Please design the flange that carries a 38 kg servo motor on its machine and holds the front bearing. All stations are from the mounting face, towards the rear.

The machine needs a 130 j6 pilot 3.5 high, four 14 holes on a 215 circle and four M10 on 165, all at 45°. The housing starts at 17, with a 178 H7 register 10.5 deep and M8 threads at (±58, ±78); nothing may stand proud of the mounting face except the pilot. A 6208 bearing (80 × 18) sits from 13 to 31 and floats; a wave spring for it needs 3 mm in front. A 40 × 52 × 7 shaft seal sits from 1 to 8.

The bearing brings 2.5 kN radially, and the motor reacts 60 Nm. Everything warms by 70 K, with coolant outside. Room across is 215 square. 3,000 a year.

At 3,000 a year a die pays, and the shape is mostly pockets and ribs, so it is an A380 die casting, turned on both sides and drilled. Solid metal 17 mm thick would freeze last and turn porous. Eight pockets ring the pilot, two more flank each mounting hole, and cores from the back thin the rim. The M8 heads sit 10 mm deep in the side pockets, so an 8 mm head stays below the face.

The 80 mm bearing bore is plain aluminium. It opens by 80 × (21.8e-6 − 12e-6) × 70 = 0.055 mm more than the steel ring, so a groove in it takes an O-ring that stops the ring from creeping. A 2 mm wall parts the seal's seat from the spring's. The spigot is 177.9 mm with an O-ring groove 1.65 deep under the register. Bosses behind the M10 holes keep them blind, which keeps coolant out. Four blind 5 mm holes in the front dish carry nothing.

The part in CadQuery (millimetres):

```python
"""Front flange."""

from math import cos, radians, sin, tan
import cadquery as cq

STOCK = 0.5  # on machined faces of the die castings
LEAD = 0.5  # lead-in chamfer
TAP_DRILL = {2.5: 2.05, 3: 2.5, 4: 3.3, 5: 4.2, 6: 5, 8: 6.8, 10: 8.5}
CLEAR = {2.5: 2.9, 3: 3.4, 4: 4.5, 5: 5.5, 6: 6.6, 8: 9}
DRILL_POINT = 140
GROOVE_DEPTH = 1.65
GROOVE_WIDTH = 2.5
FRAME = 192
HALF = FRAME / 2
FLANGE_T = 17
TIE_X, TIE_Y = 58, 78  # the M8 screws into the housing
TIES = [(sx * TIE_X, sy * TIE_Y) for sx, sy in ((1, 1), (-1, 1), (-1, -1), (1, -1))]
REGISTER_R = 89
SPIGOT_R, SPIGOT_L, SPIGOT_GROOVE = REGISTER_R - 0.05, 10, 3  # H7/f8


def polar(radius, angle):
    return radius * cos(radians(angle)), radius * sin(radians(angle))


def circle_of(radius, count, start=0):
    return [polar(radius, start + k * 360 / count) for k in range(count)]


PILOT_R, PILOT_H, CORNER_R = 65, 3.5, 122
B5_R, B5_D, B5_CORE_D = 107.5, 14, 13.4
B14_R, B14_THREAD = 82.5, (10, 14, 19)
POCKET_IN, POCKET_OUT, POCKET_DEPTH, WEB = 66.4, 84.5, 11, 6
B14_WEB = [(60, 1.5), (90, 14.8)]  # half of the wedge that carries each B14 hole
TIE_POCKET, TIE_SEAT = [(66.5, 89, 2), (27, 89, 2.5), (66.5, 62.5, 8.5)], 10
DISH = 4.5
SEAL_R, SEAL_AT, SEAL_W, LIP_R = 26, 1, 7, 24
SPRING_AT, SPRING_L = 10, 3
FRONT_BEARING = (40, 80, 18)  # 6208
FRONT_BEARING_AT = SPRING_AT + SPRING_L
FRONT_BOSS_AT = FRONT_BEARING_AT + FRONT_BEARING[2] + 1
CREEP_GROOVE_AT = FRONT_BEARING_AT + (FRONT_BEARING[2] - GROOVE_WIDTH) / 2  # its O-ring keeps the floating ring from creeping in a hot seat
DISH_HOLE_R, DISH_HOLE_D = 49, 5
JAW_PAD_HALF, JAW_PAD_DEPTH = [(38.5, 9, 8.9), (60.3, 9, 1)], 0.5  # three pads in the dish, with a flat in the pilot's wall
DISH_HOLE_L, DISH_BOSS_AT = 7, 15.5  # blind
FRONT_SEAT_R = FRONT_BEARING[1] / 2
SPIGOT_END = FLANGE_T + SPIGOT_L
FLANGE_PARTING, FLANGE_PIN_PARTING, MOAT_FLOOR = FLANGE_T + STOCK, 9, 15
RIM_CORE_R, RIM_CORE_TO, RIM_CORE_HALF, CORE_FLOOR = 90.1, 93.8, 28, 7.5  # cores from the back, under the housing's end
WEDGE_CORES = [(69.5, 5.6), (93.5, 4.4)]  # radius and diameter of those beside each B14 hole
CORNER_CORE, CORNER_CORE_D = (72.5, 89), 4.4  # a blind hole from the back on each side of a B5 hole
FLANGE_SECTION = [
    (LIP_R - 0.6, FLANGE_PIN_PARTING), (LIP_R - 0.4, SEAL_AT + SEAL_W - STOCK), (SEAL_R - 0.8, SEAL_AT + SEAL_W - STOCK, 0.8),
    (SEAL_R - 0.4, SEAL_AT - STOCK), (30.2, SEAL_AT - STOCK), (33, DISH + 0.3, 1.5), (40, DISH + 0.3), (40.5, DISH), (57, DISH, 1.5),
    (61.2, -PILOT_H - STOCK), (PILOT_R + 0.4, -PILOT_H - STOCK), (PILOT_R + 0.6, -STOCK), (SPIGOT_R + 0.8, -STOCK),
    (SPIGOT_R + 0.8, FLANGE_PARTING), (SPIGOT_R + 0.4, SPIGOT_END + STOCK), (84, SPIGOT_END + STOCK), (83.3, MOAT_FLOOR, 1.5),
    (63.2, MOAT_FLOOR, 1.5), (62.8, 8.5, 1.5), (45.6, 8.5, 1.5), (44.8, FRONT_BOSS_AT + STOCK), (FRONT_SEAT_R - 0.3, FRONT_BOSS_AT + STOCK),
    (FRONT_SEAT_R - 0.9, SPRING_AT + STOCK, 0.8), (LIP_R - 0.4, SPRING_AT + STOCK)]
FLANGE_BACK = [(72, SPIGOT_END), (SPIGOT_R - 1, SPIGOT_END), (SPIGOT_R, SPIGOT_END - 1), (SPIGOT_R, FLANGE_T), (CORNER_R + 2, FLANGE_T)]
FLANGE_BORE = [(47, FRONT_BOSS_AT), (FRONT_SEAT_R + LEAD, FRONT_BOSS_AT), (FRONT_SEAT_R, FRONT_BOSS_AT - LEAD), (FRONT_SEAT_R, SPRING_AT),
               (LIP_R, SPRING_AT), (LIP_R, SEAL_AT + SEAL_W - 1)]
FLANGE_FACE = [(60, -PILOT_H), (PILOT_R - LEAD, -PILOT_H), (PILOT_R, LEAD - PILOT_H), (PILOT_R, 0), (CORNER_R + 2, 0)]
FLANGE_SEAL = [(32, SEAL_AT), (SEAL_R + LEAD, SEAL_AT), (SEAL_R, SEAL_AT + LEAD), (SEAL_R, SEAL_AT + SEAL_W), (LIP_R - 1, SEAL_AT + SEAL_W)]


def outline(corners, plane="XY"):
    """A closed wire through corners; a third number rounds that corner."""
    runs = []
    for k, (x, y, *r) in enumerate(corners):
        corner = cq.Vector(x, y)
        if not r:
            runs.append([corner])
            continue
        back = (cq.Vector(*corners[k - 1][:2]) - corner).normalized()
        ahead = (cq.Vector(*corners[(k + 1) % len(corners)][:2]) - corner).normalized()
        half = back.getAngle(ahead) / 2
        reach = r[0] / tan(half)
        middle = corner + (back + ahead).normalized() * (r[0] / sin(half) - r[0])
        runs.append([corner + back * reach, middle, corner + ahead * reach])
    path = cq.Workplane(plane).moveTo(runs[0][-1].x, runs[0][-1].y)
    for run in runs[1:]:
        path = path.lineTo(run[0].x, run[0].y)
        if len(run) > 1:
            path = path.threePointArc((run[1].x, run[1].y), (run[2].x, run[2].y))
    if len(runs[0]) > 1:
        first, middle, last = runs[0]
        path = path.lineTo(first.x, first.y).threePointArc((middle.x, middle.y), (last.x, last.y))
    return path.close()


def section(corners):
    return outline(corners, "XZ")


def both_sides(half):
    """An outline that is symmetric about x, from its upper half."""
    return [(x, -y, *r) for x, y, *r in half] + half[::-1]


def turned_off(path, z):
    """The section that a lathe tool clears between its path and the plane z."""
    return section([*path, (path[-1][0], z), (path[0][0], z)])


def bored_out(path, z):
    """The section that a boring bar clears, from the plane z down to the axis."""
    return section([*path, (0, path[-1][1]), (0, z), (path[0][0], z)])


def ring(inner, outer, z0, z1):
    return section([(inner, z0), (outer, z0), (outer, z1), (inner, z1)])


def point_of(d):
    return d / 2 / tan(radians(DRILL_POINT / 2))


def tapped(size, thread, drill):
    """A blind tapped hole from z = 0 up."""
    core = TAP_DRILL[size]
    return section([(0, -1), (size / 2, -1), (size / 2, thread), (core / 2, thread), (core / 2, drill), (0, drill + point_of(core))]).revolve()


def around(body, count, start=0):
    """Copies of a body, turned about z."""
    turns = [start + k * 360 / count for k in range(count)]
    return body.newObject([copy for turn in turns for copy in body.rotate((0, 0, 0), (0, 0, 1), turn).vals()])


def cones(places, z, bottom, top, height):
    """Upright cones that stand on the plane z."""
    return cq.Workplane().newObject([cq.Solid.makeCone(bottom, top, height, cq.Vector(x, y, z)) for x, y in places])


def flange_cores():
    """They thin the rim and the wedges, where the metal would freeze last."""
    slot = (
        cq.Sketch()
        .push([(-RIM_CORE_TO / 2, 0)])
        .rect(RIM_CORE_TO, 2 * RIM_CORE_HALF)
        .reset()
        .circle(RIM_CORE_R, mode="s")
        .vertices()
        .fillet(2)
        .reset()
    )
    height = FLANGE_PARTING - CORE_FLOOR
    cores = around(cq.Workplane(origin=(0, 0, FLANGE_PARTING)).placeSketch(slot).extrude(-height, taper=1.5), 4)
    for radius, d in WEDGE_CORES:
        cores = cores.add(cones(circle_of(radius, 4, 45), CORE_FLOOR, d / 2 - 0.6, d / 2, height))
    corners = cones([CORNER_CORE, CORNER_CORE[::-1]], CORE_FLOOR, CORNER_CORE_D / 2 - 0.6, CORNER_CORE_D / 2, height)
    return cores.add(around(corners, 4))


def flange_casting():
    plate = cq.Sketch().rect(FRAME, FRAME).circle(CORNER_R, mode="i").vertices().fillet(6).reset()
    casting = (
        cq.Workplane(origin=(0, 0, FLANGE_PARTING))
        .placeSketch(plate)
        .extrude(-FLANGE_PARTING - STOCK, taper=1)
        .cut(cq.Workplane().circle(SPIGOT_R - 2).extrude(2 * FLANGE_T, both=True))
        .union(section(FLANGE_SECTION).revolve())
    )
    # ribs, and the bosses behind the dish's holes and the B14 holes
    rib = cq.Workplane(origin=(64.5, 0, FLANGE_PIN_PARTING - 1)).rect(42, 4.2).extrude(SPIGOT_END - 3 - FLANGE_PIN_PARTING, taper=2)
    casting = (
        casting.union(around(rib, 8, 22.5))
        .union(cones(circle_of(DISH_HOLE_R, 4), FLANGE_PIN_PARTING - 1, 5.2, 4.8, DISH_BOSS_AT - FLANGE_PIN_PARTING + 1))
        .union(cones(circle_of(B14_R - 1.5, 4, 45), MOAT_FLOOR - 1, 7.4, 6.9, SPIGOT_END + STOCK - MOAT_FLOOR + 1))
        .cut(flange_cores())
    )
    # eight pockets round the pilot, and two beside each mounting hole
    wedge = both_sides(B14_WEB)
    pockets = (
        cq.Sketch()
        .circle(POCKET_OUT)
        .circle(POCKET_IN, mode="s")
        .rect(FRAME, WEB, mode="s")
        .rect(WEB, FRAME, mode="s")
        .push([cq.Location((0, 0, 0), (0, 0, 1), angle) for angle in (45, 135, 225, 315)])
        .polygon([*wedge, wedge[0]], mode="s")
        .reset()
        .vertices()
        .fillet(2)
        .reset()
    )
    hollows = cq.Workplane(origin=(0, 0, -STOCK)).placeSketch(pockets).extrude(POCKET_DEPTH + STOCK, taper=3)
    hollows = hollows.newObject([hollow.fillet(0.8, hollow.faces(">Z").Edges()) for hollow in hollows.solids().vals()])
    tie_pocket = (
        outline(TIE_POCKET)
        .extrude(TIE_SEAT + STOCK, taper=2)
        .translate((0, 0, -STOCK))
        .faces(">Z")
        .edges()
        .fillet(0.8)
    )
    casting = casting.cut(hollows).cut(around(tie_pocket, 4)).cut(around(tie_pocket.mirror("XZ"), 4))
    # cored leads of the holes; the side pockets' stay blind
    casting = (
        casting.cut(cones(circle_of(B5_R, 4, 45), -STOCK, B5_CORE_D / 2, B5_CORE_D / 2 - 0.35, FLANGE_PARTING + STOCK))
        .cut(cones(circle_of(B14_R, 4, 45), -STOCK, 4.1, 3.5, 18))
        .cut(cones([place for x, y in TIES for place in ((x, y), (y, x))], TIE_SEAT, 3.9, 3.4, 4))
    )
    # three pads in the dish, and the ejectors' marks
    pad = (
        outline(both_sides(JAW_PAD_HALF))
        .extrude(PILOT_H + STOCK + DISH + JAW_PAD_DEPTH, taper=4)
        .translate((0, 0, -PILOT_H - STOCK))
    )
    return casting.cut(around(pad, 3, 30)).cut(cones(circle_of(44.5, 4, 45), DISH + 0.3 - 0.5, 3.6, 3.4, 0.5))


flange = (
    flange_casting()
    .cut(turned_off(FLANGE_BACK, FRONT_BOSS_AT).revolve())
    .cut(ring(REGISTER_R - GROOVE_DEPTH, HALF, FLANGE_T + SPIGOT_GROOVE, FLANGE_T + SPIGOT_GROOVE + GROOVE_WIDTH).revolve())
    .cut(bored_out(FLANGE_BORE, FRONT_BOSS_AT + 2).revolve())
    .cut(ring(LIP_R, FRONT_SEAT_R + GROOVE_DEPTH, CREEP_GROOVE_AT, CREEP_GROOVE_AT + GROOVE_WIDTH).revolve())
    .cut(turned_off(FLANGE_FACE, -PILOT_H - 2).revolve())
    .cut(bored_out(FLANGE_SEAL, -2).revolve())
    .cut(cq.Workplane().pushPoints(circle_of(B5_R, 4, 45)).circle(B5_D / 2).extrude(FRAME, both=True))
    .cut(cq.Workplane(origin=(0, 0, FLANGE_T)).pushPoints(TIES).circle(CLEAR[8] / 2).extrude(-(FLANGE_T - TIE_SEAT + 1)))
    .cut(around(tapped(*B14_THREAD).translate((B14_R, 0, 0)), 4, 45))
    .cut(cq.Workplane(origin=(0, 0, DISH)).pushPoints(circle_of(DISH_HOLE_R, 4)).circle(DISH_HOLE_D / 2).extrude(DISH_HOLE_L))
)

result = flange
```
